- A small quadcopter lands on four of these, one under each motor. 40,000 are needed a year.
- Heights are from the floor; distances are from the vertical motor axis, along the arm.
- The arm is a circuit board, underside at 22.4 mm and top at 24 mm. Plated slots 1.7 mm wide start 6.6 mm each side of the axis; the outer one runs out at the arm's tip, 9.9 mm from the axis.
- The motor is a 7 mm can whose rear face must rest at 15.2 mm. Its two 0.65 mm leads leave that face 1.6 mm to either side of the arm's centreline.
- A rubber ring round the can hangs below the board: 12.2 mm across for the first 0.5 mm, then narrowing to 8 mm at 1.9 mm down.
- Loads: in a 0.3 m fall onto a hard floor the arm bears down with 10 N, and the motor, with 4.5 g in all, stops on this part too; 25 N down through the motor when a propeller is pressed on.

A flat piece standing in line with the arm fits the slots and lets one motor lead pass on each face. I rout it from 1.6 mm FR4, which can carry solder pads. The laminate is sold to ±10%, and a leg of 1.76 mm would jam in a 1.7 mm slot, so I ask the arm's designer for slots 1.9 mm wide after plating. The thickest leg then has 0.14 mm of play and the thinnest, at 1.44 mm, has 0.46 mm; a jig holds the legs upright and centred in the slots while they are soldered.

Ears from 7.2 to 9.8 mm pass up through the slots and stand 2.3 mm above the board, leaving room for solder fillets. Their round tips lead them in, and a 0.6 mm plated hole ties the pads on the two faces together. Shoulders beside the ears meet the board's underside, so a landing pushes on laminate rather than on solder.

The motor stands on a crossbar 1.2 mm deep, between tines 9.6 mm apart. With its ends built in, 25 N gives 25 x 9.6 / 8 = 30 N mm, over 0.384 mm³, or 78 MPa. The fall must be tested. The tines step out to 6.25 mm near the top to clear the rubber ring.

Below the bar I leave only a 1.2 mm rim round a window, to save weight. It narrows to a rounded foot 7.4 mm wide.

The part in CadQuery (millimetres):

```python
"""Leg."""

import math
import cadquery as cq

BOARD_T = 1.6  # one laminate for arm and leg
DECK_Z = 24  # top face of the arm
ROUTER_R = 0.5  # inside corners of the boards
BITE_D, BITE_PITCH, BITE_COUNT = 0.5, 0.8, 4  # what is left of the break-off perforations
LEG_W, LEG_FOOT_W, LEG_KNEE_Z = 14.8, 7.4, 10.6
LEG_FOOT_R, LEG_KNEE_R, LEG_WINDOW_R = 2.4, 5, 2.2
LEG_RIM = 1.2
LEG_SEAT_Z = 15.2  # the crossbar on which the motor stands
LEG_FORK_W = 9.6
LEG_SHOULDER_FROM = 6.25
LEG_BITE_Z = 16.8
EAR_FROM, EAR_TO, EAR_BELOW, EAR_ABOVE, EAR_R = 7.2, 9.8, 2.1, 2.3, 1.2
EAR_HOLE_D, EAR_HOLE_AT = 0.6, ((EAR_FROM + EAR_TO) / 2, DECK_Z + 1)  # plated: it ties the ear's two pads together
GROMMET_LIP = 0.5


def corners(board, *points):
    """The upright edges of a board that lie nearest to these points."""
    upright = board.edges("|Z")
    return board.newObject([upright.edges(cq.selectors.NearestToPointSelector((x, y, BOARD_T / 2))).val() for x, y in points])


def both_sides(*points):
    return [(side * x, y) for x, y in points for side in (1, -1)]


def symmetric(*half):
    """The outline whose right half runs through these points."""
    return [*half, *[(-x, y) for x, y in reversed(half)]]


def leg_board():
    """x along the arm, y up from the floor."""
    under = DECK_Z - BOARD_T
    ear_low, ear_top = under - EAR_BELOW, DECK_Z + EAR_ABOVE
    flare_z, bar_z = under - EAR_BELOW, LEG_SEAT_Z - LEG_RIM
    slope = (LEG_W - LEG_FOOT_W) / 2 / LEG_KNEE_Z
    inset = LEG_RIM * math.hypot(1, slope)
    window = [(LEG_FOOT_W / 2 + slope * LEG_RIM - inset, LEG_RIM), (LEG_W / 2 - LEG_RIM, LEG_KNEE_Z + (inset - LEG_RIM) / slope), (LEG_W / 2 - LEG_RIM, bar_z)]
    foot, knee, armpit, ear_heel = (LEG_FOOT_W / 2, 0), (LEG_W / 2, LEG_KNEE_Z), (LEG_W / 2, ear_low), (EAR_TO, ear_low)
    ear_tips = (EAR_TO, ear_top), (EAR_FROM, ear_top)
    shoulder, flare, seat = (EAR_FROM, under), (LEG_SHOULDER_FROM, under - 2 * GROMMET_LIP), (LEG_FORK_W / 2, LEG_SEAT_Z)
    outline = symmetric(foot, knee, armpit, ear_heel, *ear_tips, shoulder, (LEG_SHOULDER_FROM, under), flare, (LEG_FORK_W / 2, flare_z), seat)

    leg = cq.Workplane("XY").polyline(outline).close().extrude(BOARD_T)
    leg = leg.cut(cq.Workplane("XY").polyline(symmetric(*window)).close().extrude(BOARD_T))
    leg = corners(leg, *both_sides(foot)).fillet(LEG_FOOT_R)
    leg = corners(leg, *both_sides(knee)).fillet(LEG_KNEE_R)
    leg = corners(leg, *both_sides(window[0])).fillet(LEG_FOOT_R - LEG_RIM)
    leg = corners(leg, *both_sides(window[1], window[2])).fillet(LEG_WINDOW_R)
    leg = corners(leg, *both_sides(armpit, shoulder, flare)).fillet(ROUTER_R)
    leg = corners(leg, *both_sides(seat)).fillet(2 * ROUTER_R)
    leg = corners(leg, *both_sides(*ear_tips)).fillet(EAR_R)  # the ears' round tips lead them into the slots
    bites = (
        cq.Workplane("XY", origin=(LEG_W / 2, LEG_BITE_Z, 0))
        .rarray(BITE_PITCH, BITE_PITCH, 1, BITE_COUNT)
        .circle(BITE_D / 2)
        .extrude(BOARD_T)
    )
    return leg.cut(bites)


ear_holes = cq.Workplane("XY").pushPoints(both_sides(EAR_HOLE_AT)).circle(EAR_HOLE_D / 2).extrude(BOARD_T)

result = leg_board().cut(ear_holes)
```
